This insulator carries the two output poles of a 48 V, 100 A battery through its earthed metal front.

The datum is midway between the poles on the floor of the front's recess; x points to the recess's open side, z outward.
- Poles at y = ±10 mm have 14 mm square heads, 3 mm thick, on 11 mm stems. The lug faces are at z = 9 mm. Lugs are up to 15 mm wide, leave along +x and are tightened with 5 N m.
- The floor is 2.5 mm thick, with 14.5 mm holes for the poles and M3 threads at x = 11.5, y = ±10 mm.
- The recess is 45 mm wide and begins at x = −15.5 mm.
- A snap-on cover swings about x = −8, z = 17 mm. Its skirts are 39.6 mm apart with 2.6 mm eyes. Its catch tab's inner face is at x = 16.3 mm, with an opening 2.4 mm wide from z = 13.4 to 15.4 mm.
- The metal reaches 100 °C. Flame-retardant; 4,000 a year.

Heat, bolt torque and insulation point to glass-filled, flame-retardant PBT. It is injection moulded, with slides for the sides and the nose.

The body is 26.6 × 39.2 mm and 19.5 mm high. Its deck is at z = 8 mm. Square seats, 14.2 mm wide and 2 mm deep, stop the poles turning, and the heads stand 1 mm proud so that lugs clamp on metal. Sleeves 14 mm in diameter line the holes in the front and end 3 mm behind its wall. Their bores are 0.06 mm under the stems, for a press fit.

Three barriers and a back wall rise 11.5 mm above the deck, which is open toward the cables. The M3 screws sit in wells, their heads 3.6 mm below the deck and away from the lugs.

Bevelled 2.4 mm pegs carry the cover. A 1.6 mm wide nose on the middle barrier overlaps the catch tab by 0.6 mm. The deck is cored from behind to keep its walls even.

The model, in CadQuery:

```python
"""Terminal block. A deck with three barriers and a back wall. Its two sleeves lead the poles through the housing.

The brief's datum lies here at x = 202.5, y = 0, z = 22; the axes point the same way.
"""

import cadquery as cq
from math import radians, sin, tan

FACE = 50
ROOT_R = 0.8
EDGE_R = 0.5
BAY_FLOOR = FACE - 28
POLE_X, POLE_PITCH, POLE_HEAD, POLE_HEAD_H, POLE_D, POLE_TOP = 202.5, 20, 14, 3, 11, 31
POLE_CORNER = 1.5
BLOCK_X0, BLOCK_X1, BLOCK_Y, BLOCK_DECK, BLOCK_TOP, BARRIER = 192, 218.6, 19.6, 30, 41.5, 2
BLOCK_SCREW_X = 214
BLOCK_SCREW_SEAT = 24
SLEEVE_D = 14
SLEEVE_END = 16.5
BLOCK_WELL_D, POLE_PLAY, POLE_GRIP, SLEEVE_RIB = 6.2, 0.1, 0.06, 6.5
PIVOT_R, PEG_D, PEG_LEAD_IN = 2.5, 2.4, 30
PIVOT_X, PIVOT_Z = BLOCK_X0 + PIVOT_R, BLOCK_TOP - PIVOT_R
COVER_X1 = 220
COVER_T = 1.2
COVER_PLAY = 0.2
NOSE_W, NOSE_Z, NOSE_TIP, NOSE_GRIP, NOSE_FLANK = 1.6, 35.9, 0.3, 0.6, 55  # it lets go at about 5 N
POLE_SEAT = POLE_TOP - POLE_HEAD_H
M3_HOLE = 3.4
BOTH = (-1, 1)


def box_pair(x0, x1, y0, y1, radius):
    """A rectangle with rounded corners, and its mirror image across y = 0."""
    centres = [((x0 + x1) / 2, s * (y0 + y1) / 2) for s in BOTH]
    return cq.Sketch().push(centres).rect(x1 - x0, y1 - y0).reset().vertices().fillet(radius)


def drafted(sketch, start, end, draft, radius=0):
    """The sketch, drawn from z = start to z = end, narrowing by the draft, with its far edges rounded."""
    prism = cq.Workplane("XY").placeSketch(sketch).extrude(abs(end - start), taper=draft)
    if radius:
        prism = prism.faces(">Z").edges().fillet(radius)
    if end < start:
        prism = prism.mirror("XY")
    return prism.translate((0, 0, start))


def ridges(solid):
    """The sharp outside edges of a solid."""
    found = []
    for edge in solid.Edges():
        middle = edge.positionAt(0.5)
        normals = [face.normalAt(middle) for face in edge.ancestors(solid, "Face").Faces()]
        one, other = normals[0], normals[-1]
        sharp = one.cross(other).Length > sin(radians(15))
        if sharp and not solid.isInside(middle + (one - other) * 0.01):
            found.append(edge)
    return found


def discs(d, centres):
    return cq.Sketch().push(centres).circle(d / 2).reset()


POLES = [(POLE_X, s * POLE_PITCH / 2) for s in (1, -1)]
BLOCK_SCREWS = [(BLOCK_SCREW_X, y) for _, y in POLES]

side = [(BLOCK_X0, BAY_FLOOR), (BLOCK_X1, BAY_FLOOR), (BLOCK_X1 - 0.4, BLOCK_TOP), (BLOCK_X0 + 0.25, BLOCK_TOP)]
block = (
    cq.Workplane("XZ")
    .polyline(side)
    .close()
    .extrude(BLOCK_Y, both=True)
    .edges("|Y and >Z")
    .edges("<X")
    .fillet(PIVOT_R)
    .edges("|Y and >Z")
    .edges(">X")
    .fillet(0.5)
)

bays = box_pair(BLOCK_X0 + BARRIER + 0.25, BLOCK_X1 + 5, BARRIER / 2, BLOCK_Y - BARRIER, ROOT_R)
block = block.cut(drafted(bays, BLOCK_TOP, BLOCK_DECK, 0.7, EDGE_R))
block = block.union(drafted(discs(SLEEVE_D, POLES), BAY_FLOOR, SLEEVE_END, 1))
# The square seat keeps the pole from turning
half = POLE_HEAD / 2 + POLE_PLAY
seats = box_pair(POLE_X - half, POLE_X + half, POLE_PITCH / 2 - half, POLE_PITCH / 2 + half, POLE_CORNER)
block = block.cut(drafted(seats, BLOCK_DECK + EDGE_R, POLE_SEAT, 1))
block = block.cut(drafted(discs(BLOCK_WELL_D, BLOCK_SCREWS), BLOCK_DECK, BLOCK_SCREW_SEAT, 1))

# The deck is cored from behind, between sleeves, screw wells and walls
cores = (
    cq.Sketch()
    .push([((BLOCK_X0 + BLOCK_X1) / 2, 0)])
    .rect(BLOCK_X1 - BLOCK_X0 - 2 * BARRIER, 2 * (BLOCK_Y - BARRIER))
    .reset()
    .push(POLES)
    .circle(SLEEVE_D / 2, mode="s")
    .reset()
    .push([(POLE_X, s * (BLOCK_Y - BARRIER)) for s in BOTH])
    .rect(SLEEVE_RIB, 2 * BARRIER, mode="s")
    .reset()
    .push(BLOCK_SCREWS)
    .rect(BLOCK_SCREW_X - POLE_X + BARRIER, BLOCK_WELL_D + 1.5 * BARRIER, mode="s")
    .reset()
)
behind_seat = box_pair(BLOCK_X0, POLE_X + POLE_HEAD / 2 + BARRIER, BARRIER / 2, BLOCK_Y, BARRIER)
coring = drafted(cores, BAY_FLOOR, BLOCK_DECK - BARRIER, 1).cut(
    drafted(behind_seat, BLOCK_DECK, POLE_SEAT - BARRIER, 1)
)
rounded = [
    edge for core in coring.solids().vals() for edge in ridges(core) if edge.Center().z > BAY_FLOOR + EDGE_R
]
block = block.cut(coring.newObject(rounded).fillet(EDGE_R))

holes = (
    cq.Workplane("XY")
    .pushPoints(POLES)
    .circle((POLE_D - POLE_GRIP) / 2)
    .pushPoints(BLOCK_SCREWS)
    .circle(M3_HOLE / 2)
    .extrude(BLOCK_DECK)
)
block = block.cut(holes)

# Pegs on which the cover swings, bevelled so that its skirts spring over them
tip, crown = BLOCK_Y + COVER_T, PIVOT_Z + PEG_D / 2
bevel = [(BLOCK_Y + COVER_PLAY, crown), (tip, crown), (tip, crown - (COVER_T - COVER_PLAY) / tan(radians(PEG_LEAD_IN)))]
peg = (
    cq.Workplane("XZ", origin=(PIVOT_X, BLOCK_Y, PIVOT_Z))
    .circle(PEG_D / 2)
    .extrude(-COVER_T)
    .cut(cq.Workplane("YZ", origin=(PIVOT_X, 0, 0)).polyline(bevel).close().extrude(PEG_D, both=True))
)
block = block.union(peg).union(peg.mirror("XZ"))

# The nose on the middle barrier that holds the cover shut
root, point = BLOCK_X1 - 0.5, COVER_X1 - COVER_T + NOSE_GRIP
under, over = ((point - root) / tan(radians(angle)) for angle in (NOSE_FLANK, PEG_LEAD_IN))
nose = [(root, NOSE_Z - under), (point, NOSE_Z), (point, NOSE_Z + NOSE_TIP), (root, NOSE_Z + NOSE_TIP + over)]
block = block.union(cq.Workplane("XZ").polyline(nose).close().extrude(NOSE_W / 2, both=True))

result = block
```
